- Rear wall of a small wooden drawer that holds up to 2 kg of toiletries.
- Datum: the upper face of the drawer's bottom, and the rear ends of its sides.
- The sides are 243 mm apart and reach 66 mm above the datum. Each has an upright housing in its inner face, 4 mm deep and 5.2 mm wide, from 4.8 to 10 mm ahead of the rear end.
- The bottom, 4 mm thick, is slid in from behind after the sides are joined, and passes under this part.
- The sides' rear ends strike a stop when the drawer shuts, so nothing may stand out behind them.
- Contents slide against it at each closing.
- Bedroom air. 900 a year.

This wall ties the two sides together, so its ends matter most. A plain board 5 mm thick would fit the housings but have no shoulder to square the drawer. I make it 10 mm thick in beech and cut each end back to a tongue 5 mm thick and 4 mm long, at the front face. The thicker part behind fits between the sides and ends flush with them, so long as the tongues are pressed against the front of their housings while the glue sets; otherwise it could stand out by up to 0.2 mm and strike the stop first.

Over the tongues it is 251 mm long. The housings are 0.2 mm wider than the tongues, which leaves room for glue. It stands on the drawer's bottom, so the bottom can slide in beneath it, and at 66 mm high it reaches the top of the sides and keeps small things from falling out behind. It is planed, crosscut and routed at both ends, and left without oil.

The part in CadQuery (millimetres):

```python
"""Drawer back: y up from the upper face of the drawer's bottom, z rearward from this part's front face; the sides' rear ends are at z = 10."""

import cadquery as cq

PANEL = 15
PLY = 4
GAP = 1.5  # round the fronts
BOX = 300
OPENING = BOX - 2 * PANEL
FRONT_W = OPENING - 2 * GAP
SIDE_T = 12
SIDE_Y = 4
SIDE_H = 76
TONGUE, HOUSING, FLOOR_Y = 5, 4, 10  # lock joint and bottom groove
DRAWER_SPAN = FRONT_W - 2 * (SIDE_T - HOUSING)  # from housing to housing
DRAWER_BACK_H = SIDE_Y + SIDE_H - FLOOR_Y - PLY

rebates = (
    cq.Workplane("XY", origin=(0, DRAWER_BACK_H / 2, TONGUE))
    .rarray(DRAWER_SPAN - HOUSING, 1, 2, 1)
    .rect(HOUSING, DRAWER_BACK_H)
    .extrude(TONGUE)
)

back = (
    cq.Workplane("XY")
    .box(DRAWER_SPAN, DRAWER_BACK_H, 2 * TONGUE, centered=(True, False, False))
    .cut(rebates)
)

result = back
```
